- Carries the idle-side bearing of a robot finger joint in the fork's cheek.
- Datum: the cheek's inner face; outward is positive.
- The cheek is 1.4 mm thick, with an M11 × 0.35 thread right through.
- The 4 × 8 × 2 mm bearing lies from 0 to −2 mm, on a fixed stub. Its end play has to be taken out at assembly.
- A magnet, 3 mm across and 0.5 thick, must face a sensor in the stub's end, with its near face at +0.2 mm.
- A flexible cable 2.4 mm wide coils round this part. It needs a smooth core of about 9 mm diameter, down to −2.5. The room's floor is at −2.65, and its wall is 12.4 mm across.
- The cable's end runs outward under the cap's rim, and leaves by a notch 3 mm wide that cuts through the cheek and its thread. Outside the cup, the cap must therefore stay above +0.35 mm.
- Sideways load on the fingertip puts about 107 N across the bearing.
- The outside is handled, and should have no openings.
- Yearly need: 4,500.

Bearing seat, thread, magnet pocket and coil core share one axis, so the cap is a single turned profile in 7075-T6. It is anodised, with thread and seat masked.

The cup is 8.9 mm outside with a seat of 8.02, a wall of 0.44 mm. It goes 0.5 mm past the bearing, to give the coil its full width, and still clears the floor by 0.15 mm. Inside the seat a 7 mm relief keeps the cap off the inner ring, and the magnet sits in the middle of it under 1 mm of metal.

The thread is 1.05 mm long, about two and a half turns of fine pitch once its start is chamfered. Turning the cap in moves the bearing 0.35 mm a turn, so the end play can be felt out exactly; thread locker then holds it.

The outer face is plain, with a low crown of 0.3 mm and a wide bevel. A rubber-faced driver turns it, so it needs no slot or holes.

CAD program (CadQuery, mm):

```python
"""Side cap."""

import cadquery as cq

SEAT = 0.02  # play of a ball bearing's seat, on the diameter; a press fit would distort the bearing
LEAD = 0.3
EDGE = 0.1
M11 = 11  # the cap's fine thread, DIN 13
JOINT_BEARING_OUTSIDE, JOINT_BEARING_WIDTH = 8, 2
RELIEF = 0.2  # beside a bearing's free ring
MAGNET_D = 3
MAGNET_T = 0.5
MAGNET_PLAY = 0.05
CHEEK_IN = 6.75
CHEEK_OUT = 8.15
CAP_T, CAP_CUP, CAP_RELIEF_D, CAP_CROWN, CAP_BEVEL = 1.05, 8.9, 7, 0.3, 1.1
CUP_MOUTH = 0.5  # the cup reaches this far past its bearing, and carries the coil

CAP_X = CHEEK_OUT - CAP_T


def cap_profile():
    """From the thread's inner end at z = 0; the cup for the joint bearing points down, and the magnet lies in its floor."""
    r, seat, magnet = M11 / 2, (JOINT_BEARING_OUTSIDE + SEAT) / 2, (MAGNET_D + MAGNET_PLAY) / 2
    floor, top = CHEEK_IN - CAP_X, CAP_T + CAP_CROWN
    end, relief = floor - JOINT_BEARING_WIDTH - CUP_MOUTH, floor + RELIEF
    return [
        (0, relief + MAGNET_T),
        (magnet, relief + MAGNET_T),
        (magnet, relief),
        (CAP_RELIEF_D / 2, relief),
        (CAP_RELIEF_D / 2, floor),
        (seat, floor),
        (seat, end + LEAD),
        (seat + EDGE, end),
        (CAP_CUP / 2, end),
        (CAP_CUP / 2, 0),
        (r - 2 * EDGE, 0),
        (r, 2 * EDGE),
        (r, CAP_T),
        (r - CAP_BEVEL, top),
        (0, top),
    ]


def make_side_cap():
    """Holds the idle cheek's bearing. A rubber-faced driver runs it in until that bearing has no end play, and thread locker keeps it there.
    Its z = 0 lies 0.35 outside the cheek's inner face; outward is +Z."""
    return cq.Workplane("XZ").polyline(cap_profile()).close().revolve(360, (0, 0), (0, 1))


result = make_side_cap()
```
